Six conical louvres in the mouth of a cryopump rest on two crossed bars, of which this is one, and 400 of it are needed a year. From the louvres' top plane and centre, the inner faces of the skirts start at radii 5, 15.5, 26, 36.5, 47 and 57.5 mm and fall 17 mm while running 9 mm outwards; the other bar, 2 mm thick, crosses at right angles and is solid from z = -25 to -14, with an open slot above. The ends rest on pads at z = -31 with M3 threads at (85.2, 9) and (-85.2, -9), inside a shield of 93 mm radius, and each end must carry away 1.5 W at about 80 K with no more than 10 K from centre to pad, in high vacuum.

This is a heat path first and a support second, so I cut it from 2 mm OFHC copper. A laser makes the toothed outline without a tool, and two feet are bent out at the ends.

Each tooth follows a skirt with 0.08 mm of play, which solder fills. Below the teeth a band 7 mm deep, 14 mm² in section, runs from the centre slot to each foot. At 500 W/mK, heat gathered along the louvres and then led to the pad costs about 4.8 + 3.9 = 9 K. A 5 mm band would cost 12 K.

At the centre a slot 2.15 mm wide comes up from below to z = -14, so the bars halve into each other and 11.5 mm of height remains. The feet are 14 mm square with an inside bend radius of 2 mm, and their holes stay clear of the bend. The bar stops at 90 mm, short of the shield. Nickel plating keeps it bright.

CAD program (OpenSCAD, mm):

```openscad
// Upper bar.

$fn = 96;

CLEAR_3 = 3.4;  // clearance hole for an M3 screw
LOUVRE_LAND = 1.5;
LOUVRE_RUN = 9;
LOUVRE_DROP = 17;
LOUVRES = 6;
KNEES = [for (k = [0 : LOUVRES - 1]) 5 + (LOUVRE_LAND + LOUVRE_RUN) * k];
SPOKE_T = 2;
SPOKE_H = 31;
SPOKE_END = 90;
FOOT_W = 14;
FOOT_L = 14;
FOOT_SCREW = [85.2, 9];
HALVING_W = 2.15;
HALVING_Z = -14;
eps = 0.01;

// Points of the bend's arc of radius r, from the upright to the flat leg.
function bend(r) = [
    for (i = [0 : $fn / 4])
        let (a = 180 + 360 * i / $fn)
        [2 * SPOKE_T + r * cos(a), 2 * SPOKE_T + r * sin(a)]
];

function reversed(points) = [for (i = [len(points) - 1 : -1 : 0]) points[i]];

// The section of a bent strip, its outer corner on the origin.
module angle(length, height) {
    polygon(concat(
        bend(2 * SPOKE_T),
        [[length, 0], [length, SPOKE_T]],
        reversed(bend(SPOKE_T)),
        [[SPOKE_T, height], [0, height]]
    ));
}

// A cross bar's upright outline down to the height foot: a tooth lies under
// each louvre's skirt, and a slot halves it with the other bar.
module bar_web(foot) {
    top = -2.5;
    root = -LOUVRE_DROP - 1;
    under = 3 * SPOKE_T - SPOKE_H;
    flank = [for (z = [top, 1 - LOUVRE_DROP]) [-z * LOUVRE_RUN / LOUVRE_DROP - 0.08, z]];
    tooth = [[0.4, root], [0.4, top], flank[0], flank[1], [flank[1][0], root]];
    teeth = [for (knee = KNEES) for (p = tooth) [knee + p[0], p[1]]];
    half = concat(
        [for (i = [2 : len(teeth) - 1]) teeth[i]],  // the innermost teeth join across the middle
        [
            [SPOKE_END, root],
            [SPOKE_END, foot],
            [SPOKE_END - FOOT_W, foot],
            [SPOKE_END - FOOT_W, under],
            [HALVING_W / 2, under],
            [HALVING_W / 2, HALVING_Z]
        ]
    );
    polygon(concat(half, [for (p = reversed(half)) [-p[0], p[1]]]));
}

module foot() {
    difference() {
        translate([SPOKE_END - FOOT_W, -SPOKE_T / 2, -SPOKE_H])
            rotate([90, 0, 90])
                linear_extrude(height = FOOT_W)
                    angle(FOOT_L, 3 * SPOKE_T);
        translate([FOOT_SCREW[0], FOOT_SCREW[1], -SPOKE_H - eps])
            cylinder(d = CLEAR_3, h = SPOKE_T + 2 * eps);
    }
}

union() {
    rotate([90, 0, 0])
        linear_extrude(height = SPOKE_T, center = true)
            bar_web(2 * SPOKE_T - SPOKE_H);
    for (a = [0, 180])
        rotate([0, 0, a])
            foot();
}
```
